The camera of a quadcopter sits in a ball that the user tilts by finger against up to 10 mN m of friction. Your piece closes the two bearings from above and leads the wires past.

From the aircraft's centre on the floor, in millimetres, z up, nose −y: the tilt axis runs along x at y −41, z 10.1. Trunnions are 5 across and reach x ±14.4, with O-rings 5 x 1 at x ±12.9. The ball has a radius of 9.7 and collars out to x ±10. Lugs 1.2 wide, out to radius 3.9 at x 10 to 11.2, point forward when the camera is level and must stop there.

The belly cover lies below the axis plane and is 29.6 wide. Its 1.7 x 6 screws come up at (±10.4, −32.9), heads at z 8.4. The battery bay's wall is at y −24.5 and the body's chin at z 22.1. A flat camera lead arrives from the ball, and three wires come down from the chin. We make 100,000 aircraft a year.

Parting the bearings at the axis lets the ball, with its rings already on, be laid in from above. This piece is then a cap: a box 29.6 mm wide behind the ball and two cheeks that reach forward over the trunnions.

ABS holds the bearing sizes and stays stiff at a wall of 1.15 mm; injection moulding suits the volume. The bores are 5.2 mm, with 6.65 mm seats that squeeze the rings. The cheeks are filled solid from the bearings back to their roots. The edge of a shallow notch, 0.6 mm above the axis, meets the lug when the camera is level.

Both screws stand close behind the ball, so the clamp acts near the bearings. Spigots 0.8 mm long locate the piece on the cover. The box stops at z 16.6, which leaves 5.5 mm under the chin for the wires to bend. A slot in its roof takes them down, and another in its front wall takes the flat lead.

CAD program (CadQuery, mm):

```python
"""Camera bracket."""

import cadquery as cq

WALL = 1  # the belly cover's; this piece's is BRACKET_WALL
PILOT = 1.35
BOSS_D = 3.4
WELL_D = 3.5
SCREW_SEAT = 0.9  # plastic under a screw's head
SPIGOT = 0.8
BALL_Y = -41
BALL_Z = 10.1
TRUNNION_D = 5
TRUNNION_X = 14.4
LUG_W, LUG_R, LUG_X = 1.2, 3.9, 11.2  # tilt stop
CHEEK_D, CHEEK_X, CHEEK_T, CHEEK_HUB_D, CHEEK_HUB_X, CHEEK_ROUND = 12.4, 10.3, 3.3, 9, 16.5, 0.7
RING_X, RING_SEAT_D, RING_SEAT_W = 12.9, 6.65, 1.4  # for O-rings 5 x 1
BELLY_W = 29.6
BELLY_FRONT = -30.6
BRACKET_REAR = -25.2
BRACKET_H = 6.5
BRACKET_SCREWS = [(-10.4, -32.9), (10.4, -32.9)]  # close behind the ball
BRACKET_SEAT_Z = BALL_Z - SPIGOT - SCREW_SEAT
BRACKET_WALL = 1.15


def post(d, z0, z1, places, draft=0.75):
    """Round posts or holes, d across at z0, that narrow toward z1 (and widen, if the draft is negative)."""
    return cq.Workplane(origin=(0, 0, z0)).pushPoints(places).circle(d / 2).extrude(z1 - z0, taper=draft)


def block(width, length, z0, z1, places, draft=0.75, corner=0):
    """Ribs, pads or pockets, width x length at z0, that narrow toward z1."""
    base = cq.Workplane(origin=(0, 0, z0))
    if corner:
        outline = cq.Sketch().push(places).rect(width, length).reset().vertices().fillet(corner).reset()
        base = base.placeSketch(outline)
    else:
        base = base.pushPoints(places).rect(width, length)
    return base.extrude(z1 - z0, taper=draft)


def turned(points):
    """A polygon of (x, radius) turned about the ball's x axis."""
    return (
        cq.Workplane("XZ", origin=(0, BALL_Y, BALL_Z))
        .polyline(points)
        .close()
        .revolve(360, (0, 0, 0), (1, 0, 0))
    )


def cheeks(inset):
    """Half of both cheeks: a round-ended arm with a hub on its outer side and a screw boss at its root."""
    r, x0, x1 = CHEEK_D / 2 - inset, CHEEK_X + inset, CHEEK_X + CHEEK_T - inset
    root = BELLY_FRONT + 2.2
    section = (
        cq.Workplane("XZ")
        .polyline([(x0, BALL_Z), (x1, BALL_Z), (x1 - 0.15, BALL_Z + 7), (x0 + 0.15, BALL_Z + 7)])
        .close()
        .extrude(-2 * BALL_Y)
    )
    solid = (
        cq.Workplane("YZ", origin=(CHEEK_X - 1, 0, 0))
        .moveTo(BALL_Y, BALL_Z - r)
        .threePointArc((BALL_Y - r, BALL_Z), (BALL_Y, BALL_Z + r))
        .lineTo(root, BALL_Z + r)
        .lineTo(root, BALL_Z - r)
        .close()
        .extrude(CHEEK_T + 2)
        .intersect(section)
    )
    if not inset:
        solid = (
            solid.faces(">X")
            .edges()
            .filter(lambda edge: edge.Center().z - BALL_Z > 0.6 * r)
            .fillet(CHEEK_ROUND)
        )
    hub, end = CHEEK_HUB_D / 2 - inset, CHEEK_HUB_X - inset
    cap = turned([(x0 + 0.5, 0), (end, 0), (end, 1.5), (end - 0.2, hub - 1.1), (end - 0.7, hub - 0.6), (x1 + 0.6, hub), (x1 - 0.2, hub + 0.8), (x0 + 0.5, hub + 0.8)])
    upper = cq.Workplane(origin=(0, BALL_Y, BALL_Z)).box(50, 50, 50, centered=(True, True, False))
    boss = BOSS_D + WALL - 2 * inset
    return (
        solid.union(cap.intersect(upper))
        .union(post(boss, BALL_Z, BALL_Z + r - 0.6, BRACKET_SCREWS[1:]))
        .mirror("YZ", union=True)
    )


def trunnion_bores():
    """For the trunnions and friction rings, with the quarter notches that stop the tilt: they reach only 0.6 mm above the axis, so that the upper bearing is nearly whole."""
    bore, ring, x0, x1 = TRUNNION_D / 2 + 0.1, RING_SEAT_D / 2, RING_X - RING_SEAT_W / 2, RING_X + RING_SEAT_W / 2
    profile = [(CHEEK_X - 1, 0), (TRUNNION_X + 0.5, 0), (TRUNNION_X + 0.5, bore), (x1, bore), (x1, ring), (x0, ring), (x0, bore), (CHEEK_X - 1, bore)]
    depth = LUG_X + 0.3 - CHEEK_X + 1
    start = (CHEEK_X - 1, BALL_Y, BALL_Z)
    quarter = (
        cq.Workplane("YZ", origin=start)
        .center((LUG_W - CHEEK_D) / 2, (LUG_W - CHEEK_D) / 2)
        .rect(CHEEK_D, CHEEK_D)
        .extrude(depth)
    )
    notch = cq.Workplane("YZ", origin=start).circle(LUG_R + 0.3).extrude(depth).intersect(quarter)
    return turned(profile).union(notch).mirror("YZ", union=True)


def saddles():
    """They fill the cheeks from the bearings back to their roots."""
    front, rear = BALL_Y - CHEEK_D / 2, BELLY_FRONT + WALL / 2
    places = [(side * (TRUNNION_X + CHEEK_X) / 2, (front + rear) / 2) for side in (-1, 1)]
    top = BALL_Z + CHEEK_D / 2
    return (
        block(TRUNNION_X - CHEEK_X, rear - front, BALL_Z, top, places, -0.75)
        .union(post(WELL_D + 2 * WALL, BALL_Z, top, BRACKET_SCREWS, 0))
        .intersect(cheeks(WALL / 2))
    )


def front_box(inset, z_end):
    """The box that joins the cheeks."""
    return block(BELLY_W - 2 * inset, BRACKET_REAR - BELLY_FRONT - 2 * inset, BALL_Z, z_end, [(0, (BRACKET_REAR + BELLY_FRONT) / 2)], 1, 1.9 - inset)


def bracket_body(inset=0):
    return front_box(inset, BALL_Z + BRACKET_H - inset).union(cheeks(inset))


def make_camera_bracket():
    return (
        bracket_body()
        .cut(bracket_body(BRACKET_WALL))
        .union(saddles())
        .cut(trunnion_bores())
        .union(post(BOSS_D, BALL_Z, BALL_Z - SPIGOT, BRACKET_SCREWS, 0))  # spigots
        .cut(post(PILOT, BALL_Z - SPIGOT, BRACKET_SEAT_Z + 6.5, BRACKET_SCREWS, 0))
        # slots for the flat camera lead, in the front wall, and for the three wires, in the roof
        .cut(block(7, 3, BALL_Z - 1, BALL_Z + BRACKET_H + 1, [(0, BELLY_FRONT + 0.5)], 2))
        .cut(block(18, 2.6, BALL_Z + BRACKET_H - 2 * WALL, BALL_Z + BRACKET_H + 1, [(0, (BRACKET_REAR + BELLY_FRONT) / 2)], 0, 1))
    )


result = make_camera_bracket()
```
